This shaft carries a driven wheel of a 10 kg robotic mower and takes its torque from a gearbox, outdoors in wet grass; 40,000 are needed a year. Measured outward from the gearbox's mounting face, it meets a 4 mm wide driving tang that ends at 7.2 mm, two 12 x 24 x 6 mm bearings at 10 to 16 and 21 to 27 mm, a lip seal for a 12 mm shaft at 29.5 to 36.5 mm, and a steel wheel hub from 38 to 54.7 mm, which has a 10.05 mm hexagon bore behind a cone that opens to 12.6 mm at 30° to the axis. The ground pushes up with 100 N at 44 mm and sideways with 34 N at 109 mm radius, the torque peaks at 8 N m, and an M5 x 12 screw with a 1.5 mm washer must clamp the hub.

Torque enters by a tang and leaves by a hexagon, with running seats between, so I turn the shaft from stainless 303 bar and mill only its two ends. 303 cuts freely and resists wet grass.

A 15.5 mm head has a 4.1 mm slot for the tang, and its shoulder at 10 mm locates the inner bearing. The 12 mm seat runs on under both bearings and the seal. An 11.5 mm groove at 27 mm takes a circlip behind the outer bearing; 5.4 N m bends the shaft there to 36 MPa.

At 38.5 mm a short cone drops to 11.2 mm. It leads the seal's lip up on to the shaft, and the wheel hub seats on it. The end stops at 54.5 mm, 0.2 mm inside the hub, so the washer clamps the hub and not the shaft.

The M5 thread is 13 mm deep. Around it, 8 N m gives about 43 MPa, taking the hexagon as a 10 mm tube.

CAD program (build123d, mm):

```python
"""Wheel shaft."""

import math
from build123d import *

AXLE_D = 12
AXLE_HEX = 10
BEARING_W = 6
AXLE_NECK, CONE_MOUTH, CONE_ANGLE = 11.2, 12.6, 30  # one cone leads the seal's lip on to the shaft and seats the wheel's insert
BEARING_Z = (10, 21)
HUB_Z = 38
AXLE_END = 54.5


def tan(degrees):
    return math.tan(math.radians(degrees))


def polar(r, degrees):
    return r * math.cos(math.radians(degrees)), r * math.sin(math.radians(degrees))


def end_prism(points, x0, x1):
    """An outline given as y, z, drawn along from x0 to x1."""
    return Solid.extrude(Face(Wire.make_polygon([(x0, y, z) for y, z in points])), (x1 - x0, 0, 0))


def round_about(radius, count, first=0.0, centre=(0, 0)):
    return [(centre[0] + x, centre[1] + y) for x, y in (polar(radius, first + 360 * k / count) for k in range(count))]


def rod(start, way, length, d):
    return Solid.make_cylinder(d / 2, length, Plane(start, z_dir=way))


def bore(x, y, z0, z1, d):
    return rod((x, y, min(z0, z1)), (0, 0, 1), abs(z1 - z0), d)


def turned(profile, corner=0.0):
    """A profile given as radius, z, turned about z."""
    face = Face(Wire.make_polygon([(r, 0, z) for r, z in profile]))
    return Solid.revolve(face.fillet_2d(corner, face.vertices()) if corner else face, 360, Axis.Z)


def hexagon(flats, z0, z1):
    return Solid.extrude(Face(Wire.make_polygon([(x, y, z0) for x, y in round_about(flats / math.sqrt(3), 6)])), (0, 0, z1 - z0))


TANG = 4
SLOT_LEAD = 0.5
CLIP_Z, CLIP_GROOVE = BEARING_Z[1] + BEARING_W, (11.5, 1.1)  # DIN 471, 12 mm
AXLE_HEAD = (15.5, 2.5, 7.5)  # diameter, end and floor of the slot that takes the gearbox's tang


def cone_z(d):
    """Where the cone between shaft and insert is so wide."""
    return HUB_Z + (CONE_MOUTH - d) / 2 / tan(CONE_ANGLE)


head, start, floor = AXLE_HEAD
r, groove, neck, flank = AXLE_D / 2, CLIP_GROOVE[0] / 2, AXLE_NECK / 2, TANG / 2 + 0.05
with BuildPart() as shaft:
    add(turned([(0, start), (head / 2 - 0.5, start), (head / 2, start + 0.5), (head / 2, BEARING_Z[0]), (r, BEARING_Z[0]), (r, CLIP_Z), (groove, CLIP_Z), (groove, CLIP_Z + CLIP_GROOVE[1]),
                (r, CLIP_Z + CLIP_GROOVE[1]), (r, cone_z(AXLE_D)), (neck, cone_z(AXLE_NECK)), (neck, AXLE_END - 1), (neck - 1, AXLE_END), (0, AXLE_END)]))
    add(bore(0, 0, cone_z(AXLE_NECK), AXLE_END + 1, 20) - hexagon(AXLE_HEX, HUB_Z - 1, AXLE_END + 2), mode=Mode.SUBTRACT)
    slot = [(flank, floor), (flank, start + SLOT_LEAD), (flank + SLOT_LEAD + 1, start - 1)]
    add(end_prism(slot + [(-y, z) for y, z in slot[::-1]], -10, 10), mode=Mode.SUBTRACT)
    add(turned([(0, AXLE_END - 17.3), (2.1, AXLE_END - 16), (2.1, AXLE_END - 13), (2.5, AXLE_END - 13), (2.5, AXLE_END), (0, AXLE_END)]), mode=Mode.SUBTRACT)  # M5

result = shaft.part
```
